- Carries a two-disc track sprocket on a gearmotor's shaft and turns it.
- Datum: outer face of the frame's side wall, with distances outward along the shaft.
- Shaft: 4 mm, 3.5 over one flat. It ends at 13, and the flat covers its last 12.
- Inner disc: 2 thick, from 8.5 to 10.5. It must be driven without relying on friction; its centre hole will follow this part.
- Outer disc: 2 thick, inner face at 38.5, held by a central M4 x 16 screw.
- Screw heads and pillars around the axis leave a free circle of 15 mm.
- Torque 0.2 N m at stall, in both directions; up to 17 N sideways at the outer disc.
- The sprocket must come off with hand keys. Dry indoor use.
- 6,000 a year.

A 12 mm round fits the free circle and leaves enough wall for grub screws, so I turn it from aluminium 6061-T6 bar. It starts 1 mm clear of the wall and is 37.5 mm long, which brings its end face up to the outer disc.

The bore is 4.02 mm and 13 mm deep. It slips on the shaft and holds it over 12 mm, three diameters. One M3 hole is threaded through both walls, 3.5 mm from the end. One grub screw bears on the shaft's flat and the other on its back.

For the inner disc I mill a flat 5.2 mm from the axis. It is 6 mm wide, so at stall its edge takes 0.2 N m / 3 mm = 67 N. The flat runs 10 mm from the motor end and stops 0.5 mm past the disc. The far end has 15.5 mm of M4 thread, of which the screw uses 14.

CAD program (CadQuery, mm):

```python
"""Coupling. z = 0 is its motor end, 1 mm outward of the side wall's outer face, and z runs outward.

TRACK_Y, SPROCKET_Y and COUPLING_Y count from the chassis' middle plane, 43.5 mm inward of that face.
"""

from math import radians, tan
import cadquery as cq

SHEET = 2
TRACK_Y = 50
SPROCKET_Y = TRACK_Y + 2
SHAFT_D = 4
SPROCKET_PILLAR_L = 28
TAP_DRILL = {2: 1.6, 3: 2.5, 4: 3.3}
DRILL_POINT, MOUTH = 118, 0.15
COUPLING_D, COUPLING_Y = 12, 44.5
COUPLING_L = SPROCKET_Y + SHEET + SPROCKET_PILLAR_L - COUPLING_Y
COUPLING_BORE_D, COUPLING_BORE_L = SHAFT_D + 0.02, 13  # slips on the 4 mm D shaft
COUPLING_THREAD_L, COUPLING_DRILL_L = 15.5, 18
KEY_FLAT = 5.2
KEY_L = SPROCKET_Y + SHEET + 0.5 - COUPLING_Y
GRUB_Z = 3.5
EDGE = 0.4


def point_depth(d):
    return d / 2 / tan(radians(DRILL_POINT / 2))


def tapped_hole(plane, d, thread_l, drill_l):
    """A blind thread that runs into the plane, with its tap drill and the drill's point."""
    drill = TAP_DRILL[d]
    hole = (
        cq.Workplane("XZ")
        .polyline([
            (0, 0),
            (0, -drill_l - point_depth(drill)),
            (drill / 2, -drill_l),
            (drill / 2, -thread_l),
            (d / 2, -thread_l),
            (d / 2, -MOUTH),
            (d / 2 + MOUTH, 0),
        ])
        .close()
        .revolve(360, (0, 0, 0), (0, 1, 0))
    )
    return cq.Workplane(obj=hole.val().moved(cq.Location(plane)))


hub_thread = tapped_hole(cq.Plane.XY(origin=(0, 0, COUPLING_L)), 4, COUPLING_THREAD_L, COUPLING_DRILL_L)
bore = (
    cq.Workplane("XZ")
    .polyline([
        (0, 0),
        (COUPLING_BORE_D / 2, 0),
        (COUPLING_BORE_D / 2, COUPLING_BORE_L),
        (0, COUPLING_BORE_L + point_depth(COUPLING_BORE_D)),
    ])
    .close()
    .revolve(360, (0, 0, 0), (0, 1, 0))
)
key = (
    cq.Workplane("XY", origin=(0, KEY_FLAT, 0))
    .box(COUPLING_D, COUPLING_D, KEY_L, centered=(True, False, False))
)
grub = (
    cq.Workplane("XZ", origin=(0, 0, GRUB_Z))
    .circle(3 / 2)
    .extrude((COUPLING_D + 1) / 2, both=True)  # M3 through both walls
)

coupling = (
    cq.Workplane("XY")
    .circle(COUPLING_D / 2)
    .extrude(COUPLING_L)
    .cut(bore)
    .faces("<Z or >Z")
    .edges()
    .chamfer(EDGE)
    .cut(hub_thread)
    .cut(key)
    .cut(grub)
)

result = coupling
```
